Field cables of a wall-hung mains unit end in a terminal block, which needs a support inside the case's back, under an open cable notch. With x from the middle, y from the back's inner face and z from the block's underside, the block covers x ±48 and y 15.3 to 53.3 and takes M4 screws at x ±41, y 34.3; the back offers M3 threaded posts at x ±37.5, z 7, its notch has its edge at z 11.5, but at z 1.5 within x ±27.5, and the cables cross within x ±27. A fitter's screwdriver pushes down with 100 N as far out as y 41.8, other parts begin 55 mm below the block, and 1,200 supports a year go into dry rooms.

A push of 100 N, 42 mm out from the back, has to be held by two M3 posts. Held by ears alone, the shelf would lever over a height of about 6 mm and pull the posts with 100 × 42 / 6 = 700 N. So a gusset at each end runs 40 mm down and leans on the back. The lever becomes 45 mm, and the pull 100 × 42 / 45 = 93 N for both posts together.

Shelf, ears and gussets are one piece of 1.2 mm galvanised sheet, laser cut and folded, which needs no paint indoors. The shelf is 104 mm wide, so the gussets stand just outside the 96 mm block. The ears are 16 mm wide and start at x 29.5, clear of the cables, and end 0.5 mm below the notch's edge. Two holes of 5.4 mm in the shelf take pressed-in M4 nuts, so the block is screwed down from above.

The model, in build123d:

```python
"""Terminal bracket. A shelf under the cable entry. It hangs on the two posts by its ears, and its gussets take the fitter's push; z = 0 is its seat.

y = 0 is the outer face of the case's back, 1.2 behind the inner face. NOTCH_Z, EAR_Z and SEAT_Z are heights in the case."""

from build123d import *

SHEET = 1.2  # thickness of the bracket and of the case's back, and inner radius of the bends
NOTCH_Z = 490
EAR_X, EAR_Z = 37.5, 485.5  # two standoffs, pressed in before painting
BLOCK_HOLES = 82
TERMINAL_Y, SEAT_Z = 35.5, 478.5  # the block's middle, and its underside
SEAT_W, SEAT_REACH, SEAT_EAR_W, SEAT_EAR_TOP, GUSSET_H, GUSSET_TIP = 104, 54, 16, NOTCH_Z - 0.5, 40, 8  # terminal bracket
CLEAR = {3: 3.4, 4: 4.5, 5: 5.5, 6: 6.6}
CLINCH = {3: (4.2, 6.3, 1.5), 4: (5.4, 7.9, 2), 6: (8.7, 11, 4)}  # shank, body, height
ON_EDGE = (Align.CENTER, Align.MIN)


def grid(pitch, count=(2, 2), at=(0, 0)):
    return [(at[0] + (i - (count[0] - 1) / 2) * pitch[0], at[1] + (j - (count[1] - 1) / 2) * pitch[1]) for i in range(count[0]) for j in range(count[1])]


SEAT_SCREWS = grid((BLOCK_HOLES, 0), (2, 1), (0, TERMINAL_Y))


def flange(edge, shape, t):
    """A right-angle bend and the flat shape beyond it, whose base lies on its own y = 0.

    edge lies on the inside face where the parent's flat ends: x along the bend, y out over the edge, z the way it folds."""
    base = shape.edges().sort_by(Axis.Y)[0]
    with BuildPart() as bent:
        with BuildSketch(Plane.XZ):
            with Locations((base.center().X, -t / 2)):
                Rectangle(base.length, t)
        revolve(axis=Axis((0, 0, t), (1, 0, 0)), revolution_arc=90)
        extrude(Plane((0, 2 * t, t), (1, 0, 0), (0, -1, 0)) * shape, amount=t, dir=(0, -1, 0))
    return edge * bent.part


def leg(length, height, holes=(), corner=2):
    """The flat of a plain flange, with rounded free corners and holes (along, up, diameter)."""
    with BuildSketch() as flat:
        Rectangle(length, height, align=ON_EDGE)
        if corner:
            fillet(flat.vertices().group_by(Axis.Y)[-1], corner)
        for x, y, d in holes:
            with Locations((x, y)):
                Circle(d / 2, mode=Mode.SUBTRACT)
    return flat.sketch


def terminal_bracket_flats():
    """The shelf, in x and y, one ear, and one gusset, which runs on past its bend and leans on the back of the case."""
    t, high = SHEET, GUSSET_H - 2 * SHEET
    with BuildSketch() as shelf:
        with Locations((0, 3 * t)):
            Rectangle(SEAT_W - 4 * t, SEAT_REACH - 3 * t, align=ON_EDGE)
        with Locations(*SEAT_SCREWS):
            Circle(CLINCH[4][0] / 2, mode=Mode.SUBTRACT)
    with BuildSketch() as gusset:
        Polygon((3 * t, 0), (SEAT_REACH, 0), (SEAT_REACH, GUSSET_TIP), (t + GUSSET_TIP, high), (t, high), (t, 2 * t), (3 * t, 2 * t), align=None)
        fillet(gusset.vertices().filter_by_position(Axis.Y, GUSSET_TIP, high), 2)
    return shelf.sketch, leg(SEAT_EAR_W, SEAT_EAR_TOP - SEAT_Z - t, [(0, EAR_Z - SEAT_Z - t, CLEAR[3])]), gusset.sketch


t, (shelf, ear, gusset) = SHEET, terminal_bracket_flats()
with BuildPart() as bracket:
    extrude(shelf, amount=t, dir=(0, 0, -1))
    for side in (flange(Plane((EAR_X, 3 * t, 0), (-1, 0, 0), (0, 0, 1)), ear, t), flange(Plane((SEAT_W / 2 - 2 * t, 0, -t), (0, 1, 0), (0, 0, -1)), gusset, t)):
        add([side, side.mirror(Plane.YZ)])

result = bracket.part
```
